Each equipment pod needs a wall between its battery bay and its electrics bay. Measure from the top of the pod's floor and from the pod's centreline.

- Two side rails stand 222 mm apart, up to 49 mm high. Above them, the sides of a removable cover come down 232 mm apart.
- A rain ledge sits on the wall, with its underside at 242.5 mm.
- A 1.7 kg motor controller, 170 x 120 mm, hangs on the electrics side with its heat sink against the wall. Its four M5 screws are at -100 and +54 mm across, 61 and 165 mm up. They must go in from that side alone.
- Two 10 mm battery leads pass through at 13.5 mm either side of centre, 198.5 mm up, in grommets for 14 mm holes.

Jolts reach 2.5 g. We need 300 a year.

The wall has to fit between fixed rails below and a moving cover above, so it is a stepped flat plate. It is 222 mm wide up to 53 mm, just past the rails. Above that it widens to 231 mm, which leaves the cover 0.5 mm a side.

I laser-cut it from 3 mm S235, which welds readily to the floor and rails. The controller's jolt load is only 1.7 x 9.81 x 2.5 = 42 N, so strength does not set the thickness. The 3 mm also gives the heat sink a path to spread its heat.

The four controller holes are 7 mm, for the pilots of M5 weld nuts on the battery side, so nobody has to hold a nut there. Two 14 mm holes take the lead grommets. The top edge is straight at 242.5 mm to carry the ledge.

The model, in FreeCAD:

```python
"""Bulkhead. The top of the pod's floor lies at z = 479 (DECK_Z), and the pod's centreline at y = 0."""

import FreeCAD as App
import Part
from FreeCAD import Vector

NUT_HOLE = {4: 6, 5: 7, 6: 8, 8: 10.5, 10: 12.5}  # takes a weld nut's pilot
SHEET = 1.5  # covers
SIDE_V, SIDE_T = 111, 5
WALL_V = SIDE_V + SIDE_T
POD_TOP = 730
FLOOR_Z, FLOOR_T, RAIL_Z = 476.5, 2.5, 528
DECK_Z = FLOOR_Z + FLOOR_T
FOAM_GAP = 4
CASE_H = 184
CASE_T = 2
CASE_TOP = DECK_Z + CASE_H + CASE_T
PLUG_POLES = 27
PLUG_H = 25
LEAD_D, LEAD_Z = 10, CASE_TOP + PLUG_H / 2
BULKHEAD_T = 3
LEDGE_Z = POD_TOP - SHEET - FOAM_GAP
DRIVER = (-23, 592)
DRIVER_HOLES = (154, 104)
DRIVER_SCREWS = [(DRIVER[0] + sv * DRIVER_HOLES[0] / 2, DRIVER[1] + sz * DRIVER_HOLES[1] / 2) for sv in (-1, 1) for sz in (-1, 1)]


def holes(d, spots):
    """Cutters for round holes through the bulkhead."""
    return [Part.makeCylinder(d / 2, BULKHEAD_T + 2, Vector(-BULKHEAD_T / 2 - 1, y, z), Vector(1, 0, 0)) for y, z in spots]


def oblong(y0, z0, y1, z1):
    """A rectangular plate between two corners, as thick as the bulkhead."""
    return Part.makeBox(BULKHEAD_T, y1 - y0, z1 - z0, Vector(-BULKHEAD_T / 2, y0, z0))


wall = oblong(-SIDE_V, DECK_Z, SIDE_V, RAIL_Z + 4)
wall = wall.fuse(oblong(0.5 - WALL_V, RAIL_Z + 4, WALL_V - 0.5, LEDGE_Z - BULKHEAD_T)).removeSplitter()
wall = wall.cut(holes(NUT_HOLE[5], DRIVER_SCREWS))
wall = wall.cut(holes(LEAD_D + 4, [(side * PLUG_POLES / 2, LEAD_Z) for side in (-1, 1)]))

result = wall
Part.show(result)
```
